This gear wheel turns the tool of a palletizing robot, with up to 2 kN m. Heights are from the top face of the bearing that it sits on. The bearing's inner ring has a bore of 160 mm and an outside of 225, and eleven M10 screws come up through it on a circle of 184, at twelve equal places less one, which the tool's dowel takes. The pinion, module 3 with 18 teeth, stands 144 mm from the axis, with teeth from 17 to 43 mm up. The housing's roof is at 46 mm; above it, an 80 mm lip seal runs on the wheel from 48 to 58 mm. A coil of cable 49 mm across passes down the middle. The wheel is fitted from below, past a shelf 117 mm from the axis, in a room of 126 mm radius. One per robot, 100 a year.

A centre distance of 144 mm with an 18-tooth pinion leaves 78 teeth of module 3, on a pitch circle of 234 mm. The wheel is then 240 mm across. Pushed off centre, it has 117 + 126 = 243 mm to pass the shelf.

At 2 kN m the teeth carry 2000 / 0.117 = 17 kN on a face of 26 mm. Soft flanks would wear, so the wheel is quenched and tempered 42CrMo4, hobbed, with induction-hardened teeth.

Everything else is turned from the same billet. Below, a spigot 8 mm long centres it in the bearing's bore, and is ground after hardening. A hub of 210 mm stands on the inner ring alone and lifts the teeth to the pinion. Above, a neck of 80 mm runs in the seal, and a bore of 60 lets the cable coil through. A chamfer of only 0.3 mm on the neck's top edge would catch and damage the seal's lip as the two go together. So that edge has a smooth cone 2.3 mm deep and 5 long; it ends at 56 mm, above where the lip runs.

The eleven M10 threads go right through the wheel, so one set of screws from below clamps the bearing's ring to it.

CAD program (FreeCAD, mm):

```python
"""Tool wheel. The top face of the bearing that it sits on lies at z = -111."""

import math
import FreeCAD as App
import Part
from FreeCAD import Vector


def polar(radius, angle, about=(0, 0)):
    return about[0] + radius * math.cos(math.radians(angle)), about[1] + radius * math.sin(math.radians(angle))


def bolt_circle(diameter, count, start=0, about=(0, 0)):
    return [polar(diameter / 2, start + 360 * k / count, about) for k in range(count)]


SLIP = 0.03
EDGE = 1  # lead-in chamfers
OUTER_EDGE = 0.3
SEAL_LEAD = (2.3, 5)  # a smooth cone, so deep and long, leads the neck in against its seal's lip
WRIST_SEAT = -53
TOOL_BEARING = (160, 295, 35)
TOOL_INNER_PCD = 184
TOOL_BEARING_Z = -146
NECK_SEAL = (80, 100, 10)
TOOL_BORE = 60
TOOL_MODULE = 3
WHEEL_TEETH = 78
TOOL_GEAR_Z = -94
TOOL_GEAR_W = 26
TOOL_BACKLASH = 0.24
FLANGE_HUB = 215
FLANGE_THREAD = 10


def revolved(section):
    """A solid of revolution about z, from its half section (radius, z)."""
    points = [Vector(r, 0, z) for r, z in section]
    face = Part.Face(Part.makePolygon(points + points[:1]))
    return face.revolve(Vector(0, 0, 0), Vector(0, 0, 1), 360)


def tooth_gap(module, teeth, backlash):
    """The gap after the tooth on +x, between involute spur teeth of 20 degrees, open past their tips."""
    pitch_r = module * teeth / 2
    base, root, tip = pitch_r * math.cos(math.radians(20)), pitch_r - 1.25 * module, pitch_r + module

    def involute(r):
        return math.degrees(math.tan(math.acos(base / r)) - math.acos(base / r))

    def half(r):
        return 90 / teeth - math.degrees(backlash / 2 / pitch_r) + involute(pitch_r) - involute(r)

    def flank(way, k):
        radii = [root + (tip - root) * t**1.5 for t in (0, 0.6, 1)]
        points = [Vector(*polar(r, 360 * k / teeth + way * half(r)), 0) for r in radii]
        edge = Part.Arc(*points).toShape()
        circle = edge.Curve
        # carry the same arc 1 mm past the tip
        end = circle.value(edge.LastParameter + 1 / circle.Radius)
        return points[0], end, Part.Arc(points[0], points[1], end).toShape()

    foot_a, end_a, flank_a = flank(1, 0)
    foot_b, end_b, flank_b = flank(-1, 1)
    floor = Part.Arc(foot_a, Vector(*polar(root, 180 / teeth), 0), foot_b).toShape()
    mouth = Part.LineSegment(end_b, end_a).toShape()
    return Part.Face(Part.Wire([flank_a, floor, flank_b, mouth]))


TOOL_BEARING_TOP = TOOL_BEARING_Z + TOOL_BEARING[2]
WHEEL_TOP, WHEEL_D = TOOL_GEAR_Z + TOOL_GEAR_W, TOOL_MODULE * (WHEEL_TEETH + 2)
FLANGE_SCREWS = bolt_circle(TOOL_INNER_PCD, 12)[1:]  # the tool's dowel takes the place of the first

bottom, top = TOOL_BEARING_TOP - 8, WRIST_SEAT + 3
spigot_r = (TOOL_BEARING[0] - SLIP) / 2
hub_r = (FLANGE_HUB - 5) / 2
wheel_r = WHEEL_D / 2
neck_r = NECK_SEAL[0] / 2
bore_r = TOOL_BORE / 2

wheel = revolved([
    (spigot_r - OUTER_EDGE, bottom),
    (spigot_r, bottom + OUTER_EDGE),
    (spigot_r, TOOL_BEARING_TOP),
    (hub_r - OUTER_EDGE, TOOL_BEARING_TOP),
    (hub_r, TOOL_BEARING_TOP + OUTER_EDGE),
    (hub_r, TOOL_GEAR_Z),
    (wheel_r - OUTER_EDGE, TOOL_GEAR_Z),
    (wheel_r, TOOL_GEAR_Z + OUTER_EDGE),
    (wheel_r, WHEEL_TOP - OUTER_EDGE),
    (wheel_r - OUTER_EDGE, WHEEL_TOP),
    (neck_r, WHEEL_TOP),
    (neck_r, top - SEAL_LEAD[1]),
    (neck_r - SEAL_LEAD[0], top),
    (bore_r + EDGE, top),
    (bore_r, top - EDGE),
    (bore_r, bottom + EDGE),
    (bore_r + EDGE, bottom),
])
# the seam of the turned faces goes into a gap, so that it splits no tooth
wheel.rotate(Vector(0, 0, 0), Vector(0, 0, 1), 180 / WHEEL_TEETH)

gap = tooth_gap(TOOL_MODULE, WHEEL_TEETH, TOOL_BACKLASH / 2).extrude(Vector(0, 0, TOOL_GEAR_W + 2))
gap.translate(Vector(0, 0, TOOL_GEAR_Z - 1))
gaps = [gap.rotated(Vector(0, 0, 0), Vector(0, 0, 1), 360 * k / WHEEL_TEETH) for k in range(WHEEL_TEETH)]
wheel = wheel.cut(gaps)

screw_holes = [
    Part.makeCylinder(FLANGE_THREAD / 2, WHEEL_TOP - TOOL_BEARING_TOP + 2, Vector(x, y, TOOL_BEARING_TOP - 1))
    for x, y in FLANGE_SCREWS
]
wheel = wheel.cut(screw_holes)

result = wheel
Part.show(result)
```
